1,500 hollow shafts a year are needed to drive the wave cam of a robot joint, at 3,030 rpm and 1.5 N m peak. Millimetres, z forward from the rear end.
- Brake hub: bore 20, up to z 8.8, 1 N m. Its keyway at 0° is 2 wide, with its roof 11 from the axis, and takes a 2 x 2 x 6 key, centred at z 4.5. Its M3 set screw is at z 5, 90°.
- Bearing 20 x 32 x 7 at z 10 to 17, 82 N of thrust either way.
- Rotor: bore 25 from z 22 to 30.5, bonded. Behind it is a 37 recess, 3.5 deep.
- Lip seal on a 32 track, z 36.5 to 40.5.
- Cam: face at z 55, spigot 22.98 x 1.5. Six M2 screws on 27.5 from 30° enter 3.5. A 2.5 dowel on the same circle, at 0°, stands out 2.
- Inside: a 14.98 tube turns at 30 rpm along the whole length. A 15 x 23 x 3 seal for it sits at z 50 to 53.

A fast seal and a bearing share this shaft, so it is 42CrMo4, turned from tempered bar. The seal's track is induction hardened, then ground with the bearing's journal in one holding. The rest is blackened.

Diameters rise from the rear, 20, 25 and 32 mm, so bearing and rotor go on from behind. The bearing sits between a 23 mm shoulder and a circlip, which take the thrust. The rotor sits between the 32 mm shoulder and a circlip in its recess.

The bore is 16 mm at the rear, 0.5 mm clear of the tube, and opens to 21 mm, then to 23 mm for the seal and the cam's spigot. The M2 threads lie midway between 23 and 32 mm, with 1.25 mm of wall on each side.

The thinnest place is under the key, 0.8 mm. The key's force is 1 N m / 10 mm = 100 N.

CAD program (CadQuery, mm):

```python
"""Motor shaft. Its origin is in its rear end; a Z_ size is measured from the joint's rear face, 19 behind that."""

from math import cos, dist, radians, sin
import cadquery as cq

SEAM, LEAD, RIM = 0.2, 0.3, 0.5  # chamfers: seams, lead-ins, outer rims
SLIP = 0.03
BOND = 0.04
PITCH = {2: 0.4, 2.5: 0.45, 3: 0.5}  # ISO metric coarse
RUN_OUT = 3  # pitches of core hole under a blind thread
DOWEL_D = 2.5
DOWEL_IN = 4
DOWEL_TIGHT = DOWEL_D - 0.02


def polar(r, angle):
    return r * cos(radians(angle)), r * sin(radians(angle))


def bolt_circle(d, count, first=0):
    return [polar(d / 2, first + k * 360 / count) for k in range(count)]


MAIN_BEARING = (20, 32, 7)  # 6804
SHAFT_SEAL = (32, 42, 4)
TUBE_SEAL = (15, 23, 3)  # in the motor shaft, behind the cam: it shuts the way along the tube to brake and encoders
BEARING_CLIP = (19, 1.2, 28.4)  # DIN 471 20: groove, thickness, over the lugs when spread
ROTOR_CLIP = (23.9, 1.2, 34.2)  # DIN 471 25
CLIP_PLAY = 0.1
STACK_L = 12
ROTOR_BORE = 25
ROTOR_RECESS = 3.5
Z_STACK = 37.5
Z_BRAKE_SEAT = 29
Z_MAIN_BEARING = Z_BRAKE_SEAT  # its outer ring is shut in between the housing and the brake's body; it takes the wave generator's 82 N either way
Z_CAM = 74
CAM_SPIGOT_L = 1.5
CAM_CIRCLE = 27.5
CAM_THREAD = 5
CAM_SCREWS = bolt_circle(CAM_CIRCLE, 6, 30)
CAM_SLOTS = bolt_circle(CAM_CIRCLE, 2)
CAM_DOWEL = CAM_SLOTS[:1]
SHAFT_BORE, SHAFT_ROOM_D, SHAFT_FRONT_BORE = 16, 21, TUBE_SEAL[1]
Z_SHAFT = 19
SHAFT_L = Z_CAM - Z_SHAFT
JOURNAL_FROM = Z_MAIN_BEARING - Z_SHAFT
JOURNAL_TO = JOURNAL_FROM + MAIN_BEARING[2]
JOURNAL_D = MAIN_BEARING[0] + 0.01  # k5
ROTOR_FROM, ROTOR_TO = Z_STACK + ROTOR_RECESS - Z_SHAFT, Z_STACK + STACK_L - Z_SHAFT
SHAFT_GROOVES = [(BEARING_CLIP[0], JOURNAL_FROM, BEARING_CLIP[1] + CLIP_PLAY), (ROTOR_CLIP[0], ROTOR_FROM, ROTOR_CLIP[1] + CLIP_PLAY),
                 (19.6, JOURNAL_TO, 0.8)]  # diameter, front flank, width: two circlips, and the grinding wheel's relief
SHAFT_OUTSIDE = [(MAIN_BEARING[0] - SLIP, 0, LEAD), (MAIN_BEARING[0] - SLIP, JOURNAL_FROM - 1), (JOURNAL_D, JOURNAL_FROM - 0.3), (JOURNAL_D, JOURNAL_TO),
                 (23, JOURNAL_TO), (23, JOURNAL_TO + 1), (ROTOR_BORE - BOND, JOURNAL_TO + 1, LEAD), (ROTOR_BORE - BOND, ROTOR_TO, RIM),
                 (SHAFT_SEAL[0], ROTOR_TO, SEAM), (SHAFT_SEAL[0], SHAFT_L, RIM)]
Z_TUBE_SEAL = Z_CAM - CAM_SPIGOT_L - 0.5 - TUBE_SEAL[2]
SHAFT_INSIDE = [(SHAFT_BORE, 0, SEAM), (SHAFT_BORE, ROTOR_FROM + 2), (SHAFT_ROOM_D, ROTOR_FROM + 2, 1), (SHAFT_ROOM_D, Z_TUBE_SEAL - Z_SHAFT),
                (SHAFT_FRONT_BORE, Z_TUBE_SEAL - Z_SHAFT), (SHAFT_FRONT_BORE, SHAFT_L, LEAD)]
FLAT_DEPTH, FLAT_W = 0.5, 3  # under each set screw
KEY_W, KEY_L, KEY_AT = 2, 6, 4.5  # DIN 6885 A 2 x 2 x 6: it carries the brake's torque, and the set screw only keeps the hub on
KEY_FLOOR = MAIN_BEARING[0] / 2 - 1.2
HUB_L = 10
HUB_SET_AT = 6.2
HUB_SET_ANGLE = 90
Z_HUB = Z_MAIN_BEARING - BEARING_CLIP[1] - HUB_L


def section(outside, inside):
    """The corners (radius, z) of a turned section with their chamfers cut: the outside and the inside as (diameter, z), each from rear to front."""
    ring = [(d / 2, z, *chamfer) for d, z, *chamfer in [*outside, *inside[::-1]]]
    corners = []
    for k, (r, z, *chamfer) in enumerate(ring):
        if not chamfer:
            corners.append((r, z))
            continue
        for q, w, *_ in (ring[k - 1], ring[(k + 1) % len(ring)]):
            share = chamfer[0] / dist((r, z), (q, w))
            corners.append((r + (q - r) * share, z + (w - z) * share))
    return corners


def flat_at(d, z, angle=0):
    """The cutter for a set screw's flat across a shaft, with sloping flanks."""
    r, half = d / 2 - FLAT_DEPTH, FLAT_W / 2
    return (
        cq.Workplane("XZ")
        .polyline([(r, z - half), (r + 1, z - half - 1), (r + 1, z + half + 1), (r, z + half)])
        .close()
        .extrude(d / 2, both=True)
        .rotate((0, 0, 0), (0, 0, 1), angle)
    )


shaft = cq.Workplane("XZ").polyline(section(SHAFT_OUTSIDE, SHAFT_INSIDE)).close().revolve(360, (0, 0), (0, 1))

for d, flank, width in SHAFT_GROOVES:
    shaft = shaft.cut(
        cq.Workplane("XY", origin=(0, 0, flank - width)).circle(SHAFT_SEAL[0] / 2).circle(d / 2).extrude(width)
    )

shaft = shaft.cut(
    cq.Workplane("YZ", origin=(KEY_FLOOR, 0, 0)).center(0, KEY_AT).slot2D(KEY_L, KEY_W, 90).extrude(KEY_W)
)
shaft = shaft.cut(flat_at(MAIN_BEARING[0], Z_HUB + HUB_SET_AT - Z_SHAFT, HUB_SET_ANGLE))

# M2 threads for the cam's screws, each with its core hole, and the dowel's hole
for places, d, depth in [
    (CAM_SCREWS, 2, CAM_THREAD),
    (CAM_SCREWS, 2 - PITCH[2], CAM_THREAD + RUN_OUT * PITCH[2]),
    (CAM_DOWEL, DOWEL_TIGHT, DOWEL_IN + 1),
]:
    shaft = shaft.cut(
        cq.Workplane("XY", origin=(0, 0, SHAFT_L)).pushPoints(places).circle(d / 2).extrude(-depth)
    )

result = shaft
```
